In a humanoid robot's hip, knee and waist drives, this piece passes the gearbox's torque to the next limb. Datum: the face that the limb rests on, z = 0, with the limb on the +z side.

- Limb: 16 mm centring bore, six M5 screws on a 40 mm circle, tightened to about 7 kN each.
- Output bearing: inner ring of 50 mm bore, front face at z = -3, 8 mm wide. That face reaches out to 57.7 mm diameter.
- Gear carrier: front face at z = -5, with the M5 threads. Its shoulder bears on the ring's rear face. A 4 mm pin at 20 mm radius, midway between two of the threads, stands out of it to z = +4.
- The inner ring must be clamped without play.
- A cable tube, 9 mm outside and 8 mm inside, is bonded in on the axis from behind and must not slide forward.
- The fixed housing's mouth is 62 mm wide, from z = -1 down.
- Torque: 121 N·m peak.
- 1,350 a year.

Everything here is round about one axis, so the flange is turned from 7075-T6 bar and then drilled.

A 54 mm disc, 3 mm thick, rests on the bearing's inner ring and stays 4 mm clear of the housing's mouth. Behind it a 50 mm spigot centres the ring. The spigot ends at z = -4.85, which leaves 0.15 mm to the carrier. Without that gap the screws could draw flange and carrier together and leave the ring loose.

In front, a 2 mm high pilot of 15.96 mm centres the limb. Six 5.5 mm holes let the M5 screws through to the carrier. Friction under the limb carries about 6 × 7 kN × 0.12 × 20 mm = 101 N·m. The pin passes through a 4.03 mm hole and takes the remaining 20 N·m, a force of 1 kN.

The tube's 9.04 mm bore narrows to 8 mm for the last millimetre. That shoulder stops the tube, and its inside runs on flush.

CAD program (OpenSCAD, mm):

```openscad
// Large output flange.

$fn = 96;

SLIP = 0.04;
BOND = 0.04;
LEAD_IN = 0.4;
CLAMP_GAP = 0.15;  // the gap keeps a clamp off its seat, so that it bears on a bearing's ring
DOWEL_PLAY = 0.03;
CLEARANCE = 5.5;  // M5

FLANGE = 5;
PILOT_HIGH = 2;
TUBE_STOP = 1;

output_circle = 40;
output_dowel = 4;
pilot = 16;
bearing_bore = 50;
bearing_top = -3;
tube = 9;  // outside
tube_wall = 0.5;

eps = 0.01;

mouth = tube - 2 * tube_wall;
stop = PILOT_HIGH - TUBE_STOP;
bottom = CLAMP_GAP - FLANGE;

module body() {
    bore_r = (tube + BOND) / 2;
    pilot_r = (pilot - SLIP) / 2;
    rim_r = bearing_bore / 2 + 2;
    seat_r = bearing_bore / 2;

    rotate_extrude()
        polygon([
            [bore_r, stop],
            [mouth / 2, stop],
            [mouth / 2, PILOT_HIGH],
            [pilot_r - LEAD_IN, PILOT_HIGH],
            [pilot_r, PILOT_HIGH - LEAD_IN],
            [pilot_r, 0],
            [rim_r - LEAD_IN, 0],
            [rim_r, -LEAD_IN],
            [rim_r, bearing_top],
            [seat_r, bearing_top],
            [seat_r, bottom + LEAD_IN],
            [seat_r - LEAD_IN, bottom],
            [bore_r + LEAD_IN, bottom],
            [bore_r, bottom + LEAD_IN]
        ]);
}

module output_holes() {
    for (a = [30 : 60 : 330])
        rotate([0, 0, a])
            translate([output_circle / 2, 0, -FLANGE])
                cylinder(d = CLEARANCE, h = FLANGE + eps);
}

// Sets a link one way only on a flange, and takes the torque that friction doesn't.
module flange_dowel() {
    translate([-output_circle / 2, 0, -FLANGE])
        cylinder(d = output_dowel + DOWEL_PLAY, h = FLANGE + eps);
}

difference() {
    body();
    output_holes();
    flange_dowel();
}
```
